It leads a soft 4 mm tube into and out of a peristaltic pump. Datum: pump axis in the mounting plate's front face; x toward the feed, y up, z forward.
- Feed leg arrives from +x at y 43.5, z 7.5; outlet leg leaves toward −x at y 43.5, z 12. They cross near x 0 and must not touch.
- The pump's track, 70 mm bore, z 6 to 14, ends at 45 and 135 degrees. Roller rims pass at radius 33.4, z 6.5 to 13.5, and should meet the tube gently.
- Behind the rollers, radius 29 must stay open.
- Two 5 mm sleeves at (±22.25, 33.24); a lid closes it at z 14.
- At x 32.5 it holds the feed bracket's T-shaped key: stem 7 × 3 mm, head 13 × 4 mm, z 3.4 to 14. An M4 nut, hose barb and tie reach on to x 15.5.
- The tube is laid in from the front.
- One a year.

The tube rubs along this block whenever the pump runs, so it is acetal, which is slippery and mills cleanly. A laser cuts the blank, the sleeve holes are reamed from behind, and all channels are milled from the front, where the tube is laid in.

The channels are 5 mm wide. The feed's floor is at z 5.3. The outlet's is at z 9.8, but only beyond x −17; from there to the throat the channel is as deep as the feed's. At the crossing, 4.5 mm between centres would leave 0.5 mm between the tubes, but nothing in the block holds them to it. Drawn straight toward the rollers' middle at z 10, each leg leaves its level by about 0.6 mm there, so by themselves the tubes would touch, with 0.7 mm too little room. A 0.2 mm polyester film therefore lies between them, put in after the feed leg and before the outlet leg. It is 4.8 mm wide on the outlet's floor, where tube and lid hold it, and from x −11 to 11 it is widened down to y 36, clear of the rollers. The throat's rounded corners, at x ±11.6, keep it from sliding along. From floor to lid there are 8.7 mm at the crossing, and two tubes and the film take 8.2 mm, so the legs make room for the film without being squeezed.

The throat's walls run on from the track's ends as tangents, set back by 0.2 mm. The gap to the rollers therefore opens slowly, and they meet and leave the tube gently.

At the feed end, a T-shaped slot with 0.2 mm of play takes the bracket's key. In front of it, a bay 9.4 mm wide with its floor at z 3 makes room for nut, barb and tie.

CAD program (build123d, mm):

```python
"""Guide block."""

from math import sqrt
from build123d import *

LEAD_IN = 0.3
CHEEK_T = 6
TRACK_T = 8
TRACK_Z = CHEEK_T
COVER_Z = TRACK_Z + TRACK_T
TRACK_BORE, OPENING = 70, 58
SCREW_CIRCLE, SCREW_PAIR = 80, 44.5
SCREW_X = SCREW_PAIR / 2
SCREW_Y = sqrt((SCREW_CIRCLE / 2) ** 2 - SCREW_X**2)
BLOCK_SCREWS = [(-SCREW_X, SCREW_Y), (SCREW_X, SCREW_Y)]
SLEEVE_D = 5
NEEDLE_Y = 43.5
TUBE_D = 4
INLET_Z, NEEDLE_Z = 7.5, 12  # the tube's legs cross on two levels
BLOCK_W, BLOCK_TOP, BLOCK_FOOT = 65, 53, 30
CHANNEL_W, CHANNEL_R, THROAT_R = 5, 2.2, 2
THROAT = TRACK_BORE / 2 + 0.2  # its walls stand back from the track's ends
INLET_FLOOR, OUTLET_FLOOR = (z - TUBE_D / 2 - 0.2 for z in (INLET_Z, NEEDLE_Z))  # a 0.2 mm film on the outlet's floor parts the legs
CHANNEL_STEP_X = -17  # the outlet's floor rises here
BAY_X, BAY_W, BAY_FLOOR = 14, 9.4, 3  # room for the union's nut, its barb and the tube's tie
TEE_STEM_L, TEE_STEM_W, TEE_HEAD_L, TEE_HEAD_W, TEE_PLAY = 3, 7, 4, 13, 0.2  # the bracket's key in the block
UNION_NUT_X = BLOCK_W / 2 - TEE_STEM_L - TEE_HEAD_L


def on_face(points, z):
    return Locations(*((x, y, z) for x, y in points))


def near(shapes, points):
    return [min(shapes, key=lambda s: (s.center() - Vector(p)).length) for p in points]


def block_sector():
    """The quarter of the housing that the guide block takes, up to the top edge."""
    with BuildSketch() as outline:
        half = [(BLOCK_FOOT, BLOCK_FOOT), (BLOCK_W / 2, BLOCK_FOOT), (BLOCK_W / 2, BLOCK_TOP)]
        Polygon((0, 0), *half, *((-x, y) for x, y in reversed(half)), align=None)
    return outline.sketch


def block_outline():
    sector = block_sector()
    with BuildSketch() as outline:
        add(sector)
        Circle(OPENING / 2, mode=Mode.SUBTRACT)
    return outline.sketch


def block_pocket():
    """The inlet channel and the throat, whose walls run on from the track as tangents: the rollers meet and leave the tube gently."""
    end, top, low = BAY_X + CHANNEL_W, NEEDLE_Y + CHANNEL_W / 2, NEEDLE_Y - CHANNEL_W / 2
    apex = THROAT * sqrt(2)
    with BuildSketch() as pocket:
        half = [(apex - y, y) for y in (apex / 2 - 2, top)]
        Polygon((0, 0), *half, *((-x, y) for x, y in reversed(half)), align=None)
        with Locations(((CHANNEL_STEP_X + end) / 2, NEEDLE_Y)):
            RectangleRounded(end - CHANNEL_STEP_X, CHANNEL_W, CHANNEL_R)
        fillet(near(pocket.vertices(), [(side * (apex - low), low) for side in (-1, 1)]), THROAT_R)
    return pocket.sketch


def tee_outline(play=0):
    """The bracket's key; X = 0 is the guide block's end face."""
    with BuildSketch() as outline:
        Rectangle(TEE_STEM_L + TEE_HEAD_L / 2, TEE_STEM_W + 2 * play, align=(Align.MAX, Align.CENTER))
        with Locations((-TEE_STEM_L - TEE_HEAD_L / 2, 0)):
            SlotOverall(TEE_HEAD_W + 2 * play, TEE_HEAD_L + 2 * play, rotation=90)
    return outline.sketch


def block_bay():
    """The slot for the bracket's key, and the bay in front of it."""
    slot, end = tee_outline(TEE_PLAY), UNION_NUT_X + TEE_HEAD_L - 1
    with BuildSketch() as bay:
        with Locations((BLOCK_W / 2, NEEDLE_Y)):
            add(slot)
        with Locations(((BAY_X + end) / 2, NEEDLE_Y)):
            RectangleRounded(end - BAY_X, BAY_W, CHANNEL_R)
    return bay.sketch


outline, pocket, bay = block_outline(), block_pocket(), block_bay()
with BuildPart() as block:
    extrude(outline, COVER_Z, dir=(0, 0, 1))
    extrude(Pos(0, 0, INLET_FLOOR) * pocket, COVER_Z, dir=(0, 0, 1), mode=Mode.SUBTRACT)
    extrude(Pos(0, 0, BAY_FLOOR) * bay, COVER_Z, dir=(0, 0, 1), mode=Mode.SUBTRACT)
    with Locations((0, NEEDLE_Y, OUTLET_FLOOR)):
        Box(BLOCK_W, CHANNEL_W, COVER_Z, align=(Align.MAX, Align.CENTER, Align.MIN), mode=Mode.SUBTRACT)
    with Locations(Rot(0, 180, 0)), on_face(BLOCK_SCREWS, 0):
        CounterSinkHole(SLEEVE_D / 2, SLEEVE_D / 2 + LEAD_IN, counter_sink_angle=90)

result = block.part
```
